Eighteen cord liners of PTFE, 0.8 mm thick and etched outside for potting, reach a doll's waist through a level tube of 11 mm bore, in layers 3.45, 4.25 and 5.05 mm below its axis. With the datum on that axis at the tube's end, y into the tube and z up, two liners go straight on and sixteen must turn upward: two at (0, −1.7), one at each (±1.6, −4.3), four at each (±2.6, −2) and two at each (±5.2, −2). The space beyond the tube reaches x ±5.9, y −5.8 and z 6.5, and a 2 mm cross pin lies at y 3.5. Stalled motors pull up to 240 N back into the tube, and as much upward where the cords turn. Worn liners must come out together with this part; 100 a year.

The liners must turn 90° without kinking, be held at their ends, and leave as one bundle. One PA12 part does all three: a plug in the tube, a saddle and a shelf.

The plug is 10.8 mm across and reaches 6 mm into the tube. Its underside is flat, 3.05 mm below the axis, so the three layers fit between it and the tube's wall. Its front lower edge is a saddle of R4.5, round which sixteen liners rise.

The 2 mm shelf has seven eyes, sized by their number of liners: 1.2 mm for one, 1.8 mm for two, 2.1 mm for four. The outermost two are open at the side. The sixteen liners are potted here, and the two that go straight on are laced to them.

Only the cross pin holds the plug, so it draws out with the bundle. All round, the pin has 0.05 mm of play in its hole and the plug 0.1 mm in the tube, so the pin meets the upward pull too. Together the two pulls put at most √2 × 240/(2 × 10.8) = 16 MPa on the nylon, about a third of what PA12 bears. Powder printing upright on the plug keeps it round.

CAD program (OpenSCAD, mm):

```openscad
// Waist fairlead. Plug in the tube's upper end, held by the cross pin: a saddle that the liners bend round, and a shelf in whose eyes they are potted.
// It draws out with them when they are worn. Origin on the doll's hip axis; the brief's datum, in the middle of the tube's end, is at (0, 1, 22.5)

$fn = 96;

LEAD_IN = 0.3;
TUBE_D = 12;
TUBE_Z = 173.5;
CROSS_PIN = 2;
FAIRLEAD_D = 10.8;
WAIST_FAIRLEAD_L = 6;
LINER = 0.8;
BUNDLE = [3.45, 4.25, 5.05];
HIP_Z = 151;
WAIST = TUBE_Z - HIP_Z;
TUBE_END = 1;
TUBE_PIN_Y = 4.5;

// waist fairlead: the liners' bend, and the side, front, underside and top of its shelf
SADDLE_R = 4.5;
SADDLE_Y = 4.3;
side = 5.7;
front = -4.5;
under = 24.2;
top = 26.2;
SADDLE_Z = WAIST - BUNDLE[0] + LINER / 2 + SADDLE_R;

// in the shelf: x, y, diameter
EYES = [
    [0, -0.7, 1.8],    // nod
    [1.6, -3.3, 1.2],  // turn
    [2.6, -1, 2.1],    // arm
    [5.2, -1, 1.8],    // swing
];

back = TUBE_END + WAIST_FAIRLEAD_L;
eps = 0.01;

// A round boss along z, with a lead-in at its tip.
module peg(d, length, lead) {
    hull() {
        cylinder(d = d, h = length - lead);
        cylinder(d = d - 2 * lead, h = length);
    }
}

// A block between pairs of coordinates.
module slab(xs, ys, zs) {
    translate([xs[0], ys[0], zs[0]])
        cube([xs[1] - xs[0], ys[1] - ys[0], zs[1] - zs[0]]);
}

// The side view of the saddle, y across and z up, rounded at its lower front corner.
module saddle() {
    hull() {
        translate([SADDLE_Y, SADDLE_Z]) circle(SADDLE_R);
        translate([SADDLE_Y - SADDLE_R, SADDLE_Z]) square(2 * TUBE_D);
        translate([SADDLE_Y, SADDLE_Z - SADDLE_R]) square(2 * TUBE_D);
    }
}

module plug() {
    start = SADDLE_Y - SADDLE_R - 1;
    intersection() {
        translate([0, start, WAIST])
            rotate([-90, 0, 0])
                peg(FAIRLEAD_D, back - start, LEAD_IN);
        rotate([90, 0, 90])
            linear_extrude(2 * TUBE_D, center = true)
                saddle();
    }
}

difference() {
    union() {
        difference() {
            plug();
            slab([-side, side], [front, TUBE_END], [top, top + 3]);
        }
        slab([-side, side], [front, TUBE_END], [under, top]);
    }

    for (eye = EYES, at = [-1, 1])
        translate([at * eye[0], eye[1], under - 1])
            cylinder(d = eye[2], h = top - under + 1 + eps);

    translate([0, TUBE_PIN_Y, WAIST])
        rotate([0, 90, 0])
            cylinder(d = CROSS_PIN + 0.1, h = 2 * TUBE_D, center = true);
}
```
